- One sheet of the stator stack in an eight-pole, three-phase servo motor; 1.2 million a year.
- Centre is the datum. The housing grips the rim at 54 diameter. The rotor is 26.2 across and needs 0.4 mm of air all round.
- Twelve coils, one to a tooth, each of 82 turns of 0.45 mm wire, laid by a needle that enters from the bore.
- A moulded insulator on each end of the stack has six pegs, 1.58 across, at radius 24.9, at 30° and every 60° from there. They must grip.
- The field in the air gap peaks at about 0.8 T and alternates at up to 300 Hz.
- The sheets must hold together as a stack before winding.

Iron loss at 300 Hz asks for thin sheet, and over a million a year pays for a progressive die. I take 0.5 mm M400-50A, and bore it at 27 for the air gap.

A tooth collects the field over its pitch at the bore, 27π / 12 = 7.07 mm. With a 3.6 mm tooth that is at most 0.8 x 7.07 / 3.6 = 1.57 T, so the steel is well used without choking. Apart from the peg holes, the yoke is 2.7 mm at its thinnest, in the middle of a slot.

Each half slot then has about 29 mm², and 82 wires hold 13 mm² of copper, a fill of 45% that a needle can reach. The slot opens by 2.2 mm at the bore to let it in.

The stack is welded in six small notches in the rim. These and the 1.5 mm peg holes sit behind teeth, where the flux parts to either side and the metal is missed least.

CAD program (FreeCAD, mm):

```python
"""Lamination."""

import math
import FreeCAD as App
import Part
from FreeCAD import Vector

STATOR_D = 54
TEETH = 12
STATOR_BORE = 27
SHEET_T = 0.5
TOOTH_W, TOOTH_NECK, TIP_BACK, SLOT_FLOOR, SLOT_GAP, SLOT_R = 3.6, 14.9, 13.85, 23.5, 2.2, 0.25
WELD_NOTCHES, WELD_NOTCH_R = 6, 0.8
HALF_PITCH = 180 / TEETH
PEG_R = 24.9
PEG_D = 1.5
PEG_ANGLES = range(30, 360, 60)

Z = Vector(0, 0, 1)


def tan(angle):
    return math.tan(math.radians(angle))


def polar(radius, angle):
    return radius * math.cos(math.radians(angle)), radius * math.sin(math.radians(angle))


def slot_edge(x, gap):
    """How far from a tooth's middle a side may stand at x, to keep gap to its neighbour's."""
    return x * tan(HALF_PITCH) - gap / 2 / math.cos(math.radians(HALF_PITCH))


def stator_section():
    """Yoke and teeth."""
    tip_angle = HALF_PITCH - math.degrees(math.asin(SLOT_GAP / STATOR_BORE))
    # from the middle of the slot floor to the bore
    side = [
        (SLOT_FLOOR, SLOT_FLOOR * tan(HALF_PITCH)),
        (SLOT_FLOOR, TOOTH_W / 2),
        (TOOTH_NECK, TOOTH_W / 2),
        (TIP_BACK, slot_edge(TIP_BACK, SLOT_GAP)),
        polar(STATOR_BORE / 2, tip_angle),
    ]
    lower = [Vector(x, -y, 0) for x, y in side]
    upper = [Vector(x, y, 0) for x, y in reversed(side)]
    tip = Part.Arc(lower[-1], Vector(STATOR_BORE / 2, 0, 0), upper[0]).toShape()
    tooth = Part.makePolygon(lower).Edges + [tip] + Part.makePolygon(upper).Edges

    edges = []
    for i in range(TEETH):
        edges += [e.rotated(Vector(), Z, i * 360 / TEETH) for e in tooth]
    inside = Part.Wire(edges)
    outside = Part.Wire(Part.makeCircle(STATOR_D / 2))
    return Part.makeFace([outside, inside], "Part::FaceMakerBullseye")


lamination = stator_section().extrude(Vector(0, 0, SHEET_T))

# tooth roots
root_r = math.hypot(SLOT_FLOOR, TOOTH_W / 2)
roots = [
    e for e in lamination.Edges
    if e.BoundBox.ZLength > SHEET_T / 2
    and abs(math.hypot(e.CenterOfMass.x, e.CenterOfMass.y) - root_r) < 0.01
]
lamination = lamination.makeFillet(SLOT_R, roots)

notch = Part.makeCylinder(WELD_NOTCH_R, SHEET_T + 2, Vector(STATOR_D / 2, 0, -1))
holes = [notch.rotated(Vector(), Z, i * 360 / WELD_NOTCHES) for i in range(WELD_NOTCHES)]
for a in PEG_ANGLES:
    x, y = polar(PEG_R, a)
    holes.append(Part.makeCylinder(PEG_D / 2, SHEET_T + 2, Vector(x, y, -1)))
lamination = lamination.cut(holes)

result = lamination
Part.show(result)
```
